In a toy robot's servo, one gear takes the motor's speed down and passes it on to a second wheel. Datum: its own fixed pin, 1.5 mm, ground steel.

- It stands on a 3.2 mm boss at z = 1.8. The next gear on the same pin begins at z = 5.1.
- Input: a nylon motor pinion with 9 teeth of module 0.25, shifted by 0.4 module, tips 2.9 mm across, from z = 1.4 to 3.9. Its axis is 6.875 mm away. Ratio about 5 to 1.
- Output: a steel wheel with 49 teeth of module 0.25, tips 12.8 mm across, from z = 3.3 to 4.7, its axis 7.7 mm away. Ratio about 4 to 1. A boss of 3.2 mm stands under that wheel, on its axis.
- Motor torque: 1.3 mN m at stall, for up to 2 s, then 40% of it.
- It runs greased in ordinary room air, dry or damp, and must not bind.
- 120,000 a year.

Two toothed rims on one pin suggest a single moulding: a 46-tooth wheel from z = 1.9 to 3, and a 12-tooth pinion above it to z = 5. That leaves 0.1 mm of end play on each side. PA6 runs quietly against the motor pinion.

Nylon swells in damp air, and so does its nylon mate. I shape the first mesh for 6.825 mm between axes, 0.05 mm short of the real distance. The wheel's tips are then 11.7 mm across, and the gears have somewhere to grow.

The pinion is the loaded end. At stall it carries 1.3 x 46 / 9 / 1.5 = 4.4 N, or about 4.4 / (1.4 x 0.25 x 0.3) = 42 MPa on the steel wheel's 1.4 mm face. That is close to what damp nylon yields at, and is accepted only because full stall lasts 2 s.

The bore has 0.05 mm of play. The gate lies in a dimple on the underside, between the boss and the teeth, where its scar touches nothing.

The part in CadQuery (millimetres):

```python
"""First gear."""

import math
import cadquery as cq

LEAD_IN = 0.3
DIMPLE_D, DIMPLE_DEPTH = 1.4, 0.3  # a pin gate tears off in this, under the face

PRESSURE_ANGLE = math.radians(20)
SHIFT = 0.4  # profile shift of every pinion; its wheel has the shift that their centres ask for
ADDENDUM, TIP_GAP = 0.9, 0.25  # in modules: of a pinion, and the round root under every tip
REACH = 1 / 15  # of a wheel's tips inside the pinion's pitch circle, as a share of its diameter
BACKLASH = 0.14  # in modules, for each mesh


def polar(radius, degrees):
    return (radius * math.cos(math.radians(degrees)), radius * math.sin(math.radians(degrees)))


def gear_outline(mesh, teeth, z):
    """The involute pinion or wheel of a mesh, with a tooth on +x."""
    module, pinion, wheel, centres = mesh
    tips = {pinion: module * (pinion / 2 + SHIFT + ADDENDUM), wheel: centres - module * pinion * (1 / 2 - REACH)}
    shift = SHIFT if teeth == pinion else centres / module - (pinion + wheel) / 2 - SHIFT
    base, tip, depth = module * teeth / 2 * math.cos(PRESSURE_ANGLE), tips[teeth], centres - tips[pinion + wheel - teeth]
    involute = lambda angle: math.tan(angle) - angle
    thick = (math.pi / 2 + 2 * shift * math.tan(PRESSURE_ANGLE) - BACKLASH / 2) / teeth + involute(PRESSURE_ANGLE)
    half = lambda r: math.degrees(thick - involute(math.acos(min(base / r, 1))))
    foot = max(base, depth)
    radii = (foot, (foot + tip) / 2, tip)
    outline = cq.Workplane("XY", origin=(0, 0, z)).moveTo(*polar(foot, -half(foot)))
    for k in range(teeth):
        middle = k * 360 / teeth
        rise, fall = ([polar(r, middle + side * half(r)) for r in radii] for side in (-1, 1))
        outline = (
            outline.threePointArc(rise[1], rise[2])
            .lineTo(*fall[2])
            .threePointArc(fall[1], fall[0])
            .threePointArc(
                polar(depth - module * TIP_GAP, middle + 180 / teeth),
                polar(foot, middle + 360 / teeth - half(foot)),
            )
        )
    return outline.close()


def rod(d, z0, z1, at=(0, 0), taper=0):
    """A round post or core pin, d across at z0; with draft it narrows toward z1."""
    return cq.Workplane("XY", origin=(at[0], at[1], z0)).circle(d / 2).extrude(z1 - z0, taper=taper)


def bore(d, z0, z1, lead=LEAD_IN):
    """A round hole with a lead-in at its mouth z0."""
    return rod(d, z0, z1).union(rod(d + 2 * lead, z0, z0 + lead + 0.02, taper=45))


def dimple(at, z):
    """The recess of a pin gate in an underside at z."""
    return rod(DIMPLE_D, z, z + DIMPLE_DEPTH, at, 10)


def toothed(mesh, teeth, z0, z1):
    return gear_outline(mesh, teeth, z0).extrude(z1 - z0)


def web_gate(mesh):
    """Where a wheel is gated: on its underside, between its thrust face and its teeth."""
    module, pinion, wheel, centres = mesh
    return (0.3 * module * wheel, 0)


def cluster_gear(driven, driving, levels, shaft):
    """The wheel of one mesh under the pinion of the next, running free on a shaft."""
    low, middle, top = levels
    wheel, pinion = driven[2], driving[1]
    return (
        toothed(driven, wheel, low, middle)
        .union(toothed(driving, pinion, middle, top))
        .cut(bore(shaft + FINE_RUNNING, low, top))
        .cut(dimple(web_gate(driven), low))
    )


FINE_RUNNING = 0.05
PIN_AT = (7.7, 0)
# module, pinion, wheel, centres
SERVO_MESHES = [(0.25, 9, 46, 6.825), (0.25, 12, 49, PIN_AT[0]), (0.3, 10, 41, PIN_AT[0]), (0.35, 9, 35, PIN_AT[0])]
PIN_D = 1.5
GEAR_LEVELS = [(1.9, 3, 5), (3.3, 4.7, 8), (5.1, 7.7, 11.2)]  # underside and top of each cluster's wheel, top of its pinion

result = cluster_gear(*SERVO_MESHES[0:2], GEAR_LEVELS[0], PIN_D)
```
